A benchtop robot's base, 650 mm wide and 115 high, needs its rear end closed by a panel that also holds the connections. Seen from behind, with x from the middle and z from the bottom edge, the flanks offer M4 threads at x = ±302.5, z = 36 and 88. The panel takes a mains inlet (cut-out 29 x 32, screws 36 apart), a USB socket (13 x 12, 28 apart), a nine-pin D socket (18 x 10, 25 apart), three M12 fuse holders with 15 mm caps, and a 60 mm fan with M4 holes 50 apart. Inside, the power supply stands to the left and about 100 mm is free behind the panel, except at x = ±151: there two motors, 57 mm square, hang from z = 105 down to 49, only 3.5 mm from the panel. Fingers must not reach the fan, and the panel must be earthed. 300 are made a year.

The flanks hold the panel at four corners, so a flat sheet will do: 1.5 mm DC01, 650 x 115 mm, laser-cut with no fold and then powder-coated.

All fittings sit on one line at z = 62, beside the two motors and not in front of them. The closest is the outer fuse holder at x = -106, whose 18 mm nut stays 6 mm clear. The mains inlet is at x = -240, on the supply's side, which keeps the mains leads on one side of the base. The USB socket is at the far end, at +230, and the D socket at +70. The fuses are 28 mm apart, so 13 mm stays between their caps for fingers.

The fan is in the middle. Its guard is cut into the panel itself: seven slots 4 mm wide, with 3 mm bars between them. A finger can't pass, about 1,300 mm² stays open, and no separate grille is needed. An M4 earth stud sits at x = -195, near the inlet, on a pad masked from the coating.

CAD program (CadQuery, mm):

```python
"""Rear panel, seen from behind: x from the middle, y up from the bottom edge, outer face at z = 0.

INLET_X, RS232_X, USB_X, FUSE_X and REAR_EARTH_X are counted as seen from the front, so their signs are turned.
"""

import cadquery as cq

CLEAR = {3: 3.4, 4: 4.5, 5: 5.5, 8: 9.0}
SHEET = 1.5
BASE_W = 650
BASE_H = 115
SIDE_PORT_X, SIDE_PORT_Z = 22.5, (36, 88)
DSUB_CUT, DSUB_PITCH = (18, 10), 25  # DE-9 shell
REAR_Z = 62
FAN_X = 0
FAN_PITCH = 50
INLET_X, INLET_CUT, INLET_PITCH = 240, (29, 32), 36  # fused C14 inlet
RS232_X, USB_X, USB_CUT, USB_PITCH = -70, -230, (13, 12), 28
FUSE_X, FUSE_HOLE = {"Drive": 50, "Board": 78, "Box": 106}, 12.3  # one holder for each 24 V branch
REAR_EARTH_X = 195


def grid(along, across, x=0, y=0):
    """The four corners of a hole pattern."""
    return [(x + i * along / 2, y + k * across / 2) for i in (-1, 1) for k in (-1, 1)]


def pair(at, along=0, across=0):
    return [(at[0] + k * along / 2, at[1] + k * across / 2) for k in (-1, 1)]


REAR_SCREWS = [(k * (BASE_W / 2 - SIDE_PORT_X), z) for k in (-1, 1) for z in SIDE_PORT_Z]

panel = (
    cq.Workplane("XY")
    .moveTo(0, BASE_H / 2)
    .rect(BASE_W, BASE_H)
    .extrude(-SHEET)
    .edges("|Z")
    .fillet(2)
)

for d, points in (
    (CLEAR[4], REAR_SCREWS + grid(FAN_PITCH, FAN_PITCH, FAN_X, REAR_Z)),
    (
        CLEAR[3],
        pair((-INLET_X, REAR_Z), INLET_PITCH)
        + pair((-USB_X, REAR_Z), USB_PITCH)
        + pair((-RS232_X, REAR_Z), DSUB_PITCH),
    ),
    (4, [(-REAR_EARTH_X, REAR_Z)]),
    (FUSE_HOLE, [(-x, REAR_Z) for x in FUSE_X.values()]),
):
    panel = panel.pushPoints(points).hole(d)

for x, size in ((INLET_X, INLET_CUT), (USB_X, USB_CUT), (RS232_X, DSUB_CUT)):
    panel = panel.pushPoints([(-x, REAR_Z)]).rect(*size).cutBlind(-SHEET)

for row in range(-3, 4):  # fan guard
    panel = (
        panel.pushPoints([(FAN_X, REAR_Z + 7 * row)])
        .slot2D(56 - 2 * row * row, 4)
        .cutBlind(-SHEET)
    )

result = panel
```
